The electrical cabinet of a rail cart stands across its rear end. This part is its body; end plates, a lid and two doors are separate.

- Datum: the bottom edge of the wall toward the load deck, at the cart's middle; y to the rear, z up.
- Frame: two tubes at x = ±280, top at z = 0, with M6 threads at y = 240 and 360. Cables rise from 50 mm holes at y = 300. On the tube at x = −280, an M6 screw at y = 165 holds an earth lug that reaches back to y = 187. Two more cables come up behind the frame, at x = −160, y = 412.
- Width over the end plates: at most 1,200 mm.
- Inside, a wired plate 1,080 × 325 mm stands on the front wall. Its deepest device reaches y = 198. About 23 kg in all, shaken at up to 27 m/s².
- A 120 mm fan in one end plate must sit behind these devices.
- At the rear, in the middle: a stop button, a sounder and a 64 mm square isolator, between two service openings.
- Dusty air; the lid and doors seal on foam.
- 40 a year.

Floor, front and rear wall are one sheet of 2 mm DC01, laser cut and folded, so no long seam runs along the bottom. The ends stay open for the welded end plates. At 1,192 mm wide it leaves 4 mm a side for them.

It is 446 mm deep. That leaves 246 mm behind the deepest device for wiring, the isolator and the fan. At 384 mm high it clears the wired plate. The rear wall ends in a 30 mm rim, folded inward, which stiffens it and gives the lid's foam a flat seat.

The rear wall has two openings of 485 × 290 mm. The 140 mm strip between them holds the button, the sounder and the isolator.

The floor has 62 mm holes over the cable ports, so the cables' grommets pass through, and four clearance holes for the frame bolts. A 60 mm window leaves room for the earth lug, and a 25 mm hole takes a grommet for the two cables behind the frame. The wired plate hangs on six standoffs pressed into the front wall: 23 kg × 27 m/s² is 620 N, about 100 N each.

The model, in FreeCAD:

```python
"""Cabinet shell."""

import FreeCAD as App
import Part
from FreeCAD import Vector

X, Y, Z = Vector(1, 0, 0), Vector(0, 1, 0), Vector(0, 0, 1)
SIDES = (-1, 1)
CLEAR = {3: 3.4, 4: 4.5, 5: 5.5, 6: 6.6, 8: 9, 10: 11, 12: 13.5, 16: 17.5, 20: 22}  # ISO 273, medium
CLINCH = {4: (5.4, 7.9, 2), 6: (8.7, 11, 4)}  # self-clinching nuts: hole, body, height
SKIN = 2
SIDE_X = 280
WALL = 6
DUCT_HOLE = 50
DUCT_REAR = 2350
BAY = (750, 2050)
WIDTH = 1200
BUTTON_HOLE = 22.3
CABINET_L = 446
CABINET_H = 384
CABINET_RIM = 30
LID_RISE = 2.8
LID_SCREW_X, LID_SCREW_IN, LIP_SCREW_DOWN = (-475, -195, 195, 475), 17, 15
CABINET_BOLTS = [(s * SIDE_X, y) for s in SIDES for y in (240, 360)]
OPENING_X = (70, 555)
OPENING_Z = (35, 325)
MOUNT_SCREWS = [(x, z) for x in (-525, 40, 525) for z in (45, 340)]
FLOOR_HOLE = 25
FLOOR_HOLE_AT = (-160, 412)
LUG_BARREL = 22
FRAME_EARTH_Y = 165
EARTH_WINDOW = 60
REAR_BUTTON_Z = 315
SOUNDER_Z = 230
ISOLATOR_AT = (0, 140)
ISOLATOR_HOLE = 12
ISOLATOR_SCREWS = [(s * 24, t * 24) for s in SIDES for t in SIDES]


def holes(d, points, on=App.Placement(), depth=WALL + 1):
    """Cutters for holes that reach depth to either side of a place's plane."""
    way = on.Rotation.multVec(Z)
    return [Part.makeCylinder(d / 2, 2 * depth, on.multVec(Vector(x, y, -depth)), way) for x, y in points]


def outline(points, radii):
    """A face with square corners and a radius at each corner."""
    edges = []
    starts, ends, arcs = [], [], []
    for i, (p, r) in enumerate(zip(points, radii)):
        u = (points[i - 1] - p).normalize()
        v = (points[(i + 1) % len(points)] - p).normalize()
        starts.append(p + u * r)
        ends.append(p + v * r)
        middle = p + (u + v) * r - (u + v).normalize() * r
        arcs.append(middle)
    for i, r in enumerate(radii):
        edges.append(Part.LineSegment(ends[i - 1], starts[i]).toShape())
        if r:
            edges.append(Part.Arc(starts[i], arcs[i], ends[i]).toShape())
    return Part.Face(Part.Wire(edges))


def moved(points, x, y):
    return [(u + x, v + y) for u, v in points]


CABINET_W = WIDTH - 4 * SKIN
LID_SCREWS = [(x, CABINET_L - LID_SCREW_IN) for x in LID_SCREW_X]
LID_Z = CABINET_H + LID_RISE
LIP_SCREWS = [(x, LID_Z - LIP_SCREW_DOWN) for x in LID_SCREW_X]

# Folded sheet: outside of the bends, then inside
line = [(0, CABINET_H), (0, 0), (CABINET_L, 0), (CABINET_L, CABINET_H), (CABINET_L - CABINET_RIM, CABINET_H)]
left = [
    (CABINET_L - CABINET_RIM, CABINET_H - SKIN),
    (CABINET_L - SKIN, CABINET_H - SKIN),
    (CABINET_L - SKIN, SKIN),
    (SKIN, SKIN),
    (SKIN, CABINET_H),
]
radii = [0] + [2 * SKIN] * 3 + [0, 0] + [SKIN] * 3 + [0]
profile = outline([Vector(-CABINET_W / 2, y, z) for y, z in line + left], radii)
part = profile.extrude(X * CABINET_W)

cutters = []
for s in SIDES:
    x0, x1 = sorted(s * x for x in OPENING_X)
    z0, z1 = OPENING_Z
    corners = [Vector(x, CABINET_L, z) for x, z in ((x0, z0), (x1, z0), (x1, z1), (x0, z1))]
    cutters.append(outline(corners, [10] * 4).extrude(Y * -SKIN))

upright = App.Rotation(X, 90)
top = App.Placement(Vector(0, 0, CABINET_H), App.Rotation())
front = App.Placement(Vector(0, 0, 0), upright)
rear = App.Placement(Vector(0, CABINET_L, 0), upright)

cutters += holes(CLEAR[6], CABINET_BOLTS)
cutters += holes(EARTH_WINDOW, [(-SIDE_X, FRAME_EARTH_Y + LUG_BARREL - 3)])  # for the frame's earth lug
cutters += holes(DUCT_HOLE + 12, [(s * SIDE_X, DUCT_REAR - BAY[1]) for s in SIDES])
cutters += holes(FLOOR_HOLE, [FLOOR_HOLE_AT])
cutters += holes(CLINCH[6][0], LID_SCREWS, top)
cutters += holes(CLINCH[6][0], LIP_SCREWS + MOUNT_SCREWS, front)
cutters += holes(BUTTON_HOLE, [(0, REAR_BUTTON_Z), (0, SOUNDER_Z)], rear)
cutters += holes(ISOLATOR_HOLE, [ISOLATOR_AT], rear)
cutters += holes(CLEAR[4], moved(ISOLATOR_SCREWS, *ISOLATOR_AT), rear)

result = part.cut(cutters).removeSplitter()
Part.show(result)
```
